- Covers the opening where two leads leave a servo motor. It must seal them and take their pull.
- Datum: cap underside; x forward along the motor from the encoder cover's joint face, y across, z up.
- Below: 1 mm of squeezed gasket on a flat pad 37.6 mm wide, x = -43 to 0. Opening 13 x 16 mm, centred at x = -31.
- M3 x 12 screws at x = -19 and -31, y = ±13.2; the pad's threads are 4.4 mm deep.
- Leads: 7 mm sheaths at y = ±4, z = 6.1, leaving forward.
- Lead saddle: plate 1.2 mm thick, its underside at z = 0, to be held down; teeth with their tips at z = 3.2 mm, at x = -20.2 and -24.2. Sheaths are pinched to 5.8 mm.
- Grommet: rear end at x = -19.4, to be squeezed to 17.4 x 10.8 mm.
- Dust and water jets (IP65); at most 20 mm high.
- 20,000 a year.

The cap has to press on three things at once: gasket, grommet and saddle. Moulding puts all the features for that in one piece. PA6-GF30 is stiff enough to clamp and insulates the wires.

A rib at x = -22.2 comes down between the saddle's teeth to z = 9.0. With teeth at 3.2 mm, that leaves 5.8 mm for each sheath. The rib's two legs reach z = 1.2 and hold the saddle plate down.

Two ribs, 17.4 mm apart, run from the front wall to form the grommet's channel. The 2.2 mm roof of the 13 mm high cap leaves 10.8 mm above the underside. The mouth is 15.8 x 10 mm, smaller than the channel, so its rim keeps the grommet in. The mouth is only 0.4 mm from the sheaths, so a lead that bends there would chafe on a sharp outer edge. That edge is rounded by 1 mm.

Screw heads seat at 7.6 mm. A 12 mm screw then enters the pad by 12 - 7.6 - 1 = 3.4 mm and cannot bottom. Sloping sides shed water.

The model, in CadQuery:

```python
"""Outlet cap."""

import math
import cadquery as cq

DRAFT = 1  # outside walls
CLEAR = {2.5: 2.9, 3: 3.4, 4: 4.5}
CAP_FRONT = -7
CAP_REAR = -41
CAP_W = 35.6
CAP_H = 13
CAP_TOP_W = 17.4
CAP_CORNER = 8
CAP_SIDE_SLOPE = 23
CAP_FRONT_LEAN = 28
CAP_REAR_H = 7  # under the 45 degree slope
CAP_EDGE_R = 0.5
CAP_WALL = 2.2
CAP_SCREW_X = (-19, -31)
CAP_SCREW_Y = 13.2
CAP_SEAT_H = 7.6
CAP_POCKET = 5.9
CAP_BOSS = 8.2
LEAD_D = 7
LEAD_PITCH = 8
LEAD_H = 6.1  # in the cap: it leaves the grommet 1.2 over each lead
MOUTH = (15.8, 10, 3.8)  # width, height, corner
MOUTH_EDGE_R = 1  # on the outside, where a lead may bend against it
CHANNEL_W = 17.4  # the grommet's room, between two ribs that tie the front wall to the bosses
CAP_RIB = 1.6
GROMMET_REAR = -19.4
BITE = 0.6
CLAMP_X = -22.2  # the cap's rib
CLAMP_R = 0.4  # on the lower edges of the clamping rib and its legs
SADDLE_T = 1.2
SADDLE_PLAY = 0.1


def tan(angle):
    return math.tan(math.radians(angle))


CAP_SCREWS = [(x, side * CAP_SCREW_Y) for x in CAP_SCREW_X for side in (-1, 1)]
CLAMP_W = LEAD_PITCH + LEAD_D


def cap_plan(inset):
    half, rear, cut = CAP_W / 2 - inset, CAP_REAR + inset, CAP_CORNER - inset * (2 - math.sqrt(2))
    front = CAP_FRONT - inset
    points = [(front, -half), (front, half), (rear + cut, half), (rear, half - cut), (rear, cut - half), (rear + cut, -half)]
    return (
        cq.Sketch()
        .polygon(points + points[:1])
        .vertices("not >X")
        .fillet(1)
        .reset()
        .vertices(">X")
        .fillet(0.6)
        .reset()
    )


def cap_face(z, inset=0):
    """Where the leaning front lies at the height z."""
    return CAP_FRONT - z * tan(CAP_FRONT_LEAN) - inset / math.cos(math.radians(CAP_FRONT_LEAN))


def cap_form(inset):
    """The faceted outside, or the room inside it."""
    top = CAP_H - inset
    ridge = CAP_TOP_W / 2 - inset * tan(CAP_SIDE_SLOPE / 2)
    rear = CAP_REAR + CAP_H - CAP_REAR_H + inset * tan(45 / 2)
    eaves = top - CAP_W / 2 * tan(CAP_SIDE_SLOPE)
    across = (
        cq.Workplane("YZ")
        .polyline([(-ridge - CAP_W / 2, 0), (ridge + CAP_W / 2, 0), (ridge + CAP_W / 2, eaves), (ridge, top), (-ridge, top), (-ridge - CAP_W / 2, eaves)])
        .close()
        .extrude(2 * CAP_REAR)
    )
    along = (
        cq.Workplane("XZ", origin=(0, CAP_W, 0))
        .polyline([(cap_face(0, inset), 0), (cap_face(top, inset), top), (rear, top), (rear - top, 0)])
        .close()
        .extrude(2 * CAP_W)
    )
    form = cq.Workplane("XY").placeSketch(cap_plan(inset)).extrude(top, taper=DRAFT).intersect(across).intersect(along)
    if not inset:  # the edges round the top and the three slopes
        form = form.faces("%PLANE").filter(lambda f: f.normalAt().z > 0.6).edges().fillet(CAP_EDGE_R)
    return form


def jaw(x, thick, root, tip):
    """A rib that bites the leads."""
    half, lean = thick / 2, abs(tip - root) * tan(DRAFT)
    return (
        cq.Workplane("XZ", origin=(0, CAP_SCREW_Y, 0))
        .polyline([(x - half - lean, root), (x + half + lean, root), (x + half, tip), (x - half, tip)])
        .close()
        .extrude(2 * CAP_SCREW_Y)
        .faces("<Z")
        .edges("|Y")
        .fillet(CLAMP_R)
    )


def screw_cones(z, bottom, top, height):
    """An upright cone at each screw."""
    cone = cq.Solid.makeCone(bottom, top, height)
    return cq.Workplane("XY", origin=(0, 0, z)).pushPoints(CAP_SCREWS).eachpoint(lambda loc: cone.moved(loc))


# bosses, the grommet's channel, and the clamping rib with two legs that hold the saddle down
bosses = screw_cones(0, CAP_BOSS / 2, CAP_BOSS / 2 + CAP_H * tan(DRAFT), CAP_H)
rib_l, narrowing = CAP_FRONT - CLAMP_X, 2 * CAP_H * tan(DRAFT / 2)
rib = (
    cq.Workplane("XY", origin=((CAP_FRONT + CLAMP_X) / 2, (CHANNEL_W + CAP_RIB - 0.1) / 2, 0))
    .rect(rib_l - narrowing, CAP_RIB - narrowing)
    .workplane(offset=CAP_H)
    .rect(rib_l, CAP_RIB)
    .loft(ruled=True)
)
half, tip = CLAMP_W / 2 + 2 * SADDLE_PLAY, LEAD_H + LEAD_D / 2 - BITE
lead_room = (
    cq.Workplane("YZ")
    .polyline([(-half - tip * tan(DRAFT), 0), (half + tip * tan(DRAFT), 0), (half, CAP_H), (-half, CAP_H)])
    .close()
    .extrude(CAP_REAR)
    .cut(jaw(CLAMP_X, CAP_RIB, CAP_H, tip))
)
inside = (
    jaw(CLAMP_X, CAP_RIB, CAP_H, SADDLE_T)
    .union(bosses)
    .union(rib)
    .union(rib.mirror("XZ"))
    .cut(lead_room)
    .intersect(cap_form(CAP_WALL / 2))
)

wide, high, corner = MOUTH
foot = wide / 2 + high * tan(DRAFT)
mouth = (
    cq.Workplane("YZ")
    .polyline([(-foot, 0), (foot, 0), (wide / 2, high), (-wide / 2, high)])
    .close()
    .extrude(GROMMET_REAR)
    .faces(">Z")
    .edges("|X")
    .fillet(corner)
)
cap = cap_form(0).cut(cap_form(CAP_WALL)).union(inside).cut(mouth)


def in_mouth(edge):
    """The mouth's edges that lie in the leaning front."""
    c = edge.Center()
    return abs(c.x - cap_face(c.z)) < 0.01 and abs(c.y) < foot and c.z < high + 0.01


cap = cap.edges().filter(in_mouth).fillet(MOUTH_EDGE_R)
cap = cap.cut(screw_cones(0, CLEAR[3] / 2 + CAP_SEAT_H * tan(DRAFT / 2), CLEAR[3] / 2, CAP_SEAT_H))
cap = cap.cut(screw_cones(CAP_SEAT_H, CAP_POCKET / 2, CAP_POCKET / 2 + CAP_H * tan(DRAFT), CAP_H))

result = cap
```
